A plug-in battery of 4 kg, 88 mm wide, 82 mm high and 252 mm long, slides lengthwise along the chassis plate of a delivery robot onto a blind-mate socket, and needs a guide that keeps its inner end in line and down on the plate. Measured from the pack's centre line and the socket end of the pack, the plate has M5 clinch nuts 59 mm to each side, at 31 and 91 mm along; motor cables pass 66 mm to each side, more than 25 mm above the plate, and other parts guide the outer end. The guide must hold the pack's 40 N when the robot is laid on its side for service, indoors, and 1,500 are needed a year.

One strip bent to a hat does the whole job: two feet, two walls and a roof. It is laser cut from 2 mm DC01, bent and zinc plated.

Inside it measures 90 mm wide and 83 mm high, so the pack has 1 mm of play on each side and above. That lets it slide by hand and still find the socket.

The strip is 90 mm long, which takes both screws of each foot 15 mm from its edges. If the robot lies on its side and all 40 N press at the top of one wall, the bend at the foot sees 40 x 82 / 60 = 55 MPa, and the roof passes part of that to the other wall.

The walls end 47 mm from the centre line and the feet at 68 mm, flat on the plate, so the motor cables pass above them.

The part in CadQuery (millimetres):

```python
"""Battery cage. The plate's top is z = 30; the pack's socket end is y = -51, and the pack runs from there toward +y."""

import cadquery as cq

PLATE_T = 3
SHEET_T = 2
BOTTOM_Z = 27
BOTTOM_TOP = BOTTOM_Z + PLATE_T
BATTERY, BATTERY_PLAY, CAGE_Y, CAGE_FOOT_X = (88, 252, 82), 1, (-35, 55), 59
CLEAR = {2.9: 3.4, 3: 3.4, 3.5: 4.1, 4: 4.5, 5: 5.5, 6: 6.6}
SIDES = (-1, 1)

CAGE_SCREWS = [(sx * CAGE_FOOT_X, y) for sx in SIDES for y in (CAGE_Y[0] + 15, CAGE_Y[1] - 15)]


def bends(corners):
    """Picks the edges along y that stand at the (x, z) corners, on both sides of the cage."""
    return lambda e: (round(abs(e.Center().x), 3), round(e.Center().z, 3)) in corners


# Middle line of the sheet
x, low, high = (BATTERY[0] + SHEET_T) / 2 + BATTERY_PLAY, BOTTOM_TOP + SHEET_T / 2, BOTTOM_TOP + BATTERY[2] + BATTERY_PLAY + SHEET_T / 2
h = SHEET_T / 2
end = CAGE_FOOT_X + 9

inner = [(x + h, low + h), (x - h, high - h)]
outer = [(x - h, low - h), (x + h, high + h)]

cage = (
    cq.Workplane("XZ", origin=(0, CAGE_Y[1], 0))
    .polyline([
        (-end, low - h), (-end, low + h), (-x - h, low + h), (-x - h, high + h),
        (x + h, high + h), (x + h, low + h), (end, low + h), (end, low - h),
        (x - h, low - h), (x - h, high - h), (-x + h, high - h), (-x + h, low - h),
    ])
    .close()
    .extrude(CAGE_Y[1] - CAGE_Y[0])
)
cage = cage.edges("|Y").filter(bends(inner)).fillet(SHEET_T)
cage = cage.edges("|Y").filter(bends(outer)).fillet(2 * SHEET_T)

# Screw holes in the feet
cage = (
    cage.copyWorkplane(cq.Workplane("XY", origin=(0, 0, BOTTOM_TOP + SHEET_T)))
    .pushPoints(CAGE_SCREWS)
    .hole(CLEAR[5], SHEET_T)
)

result = cage
```
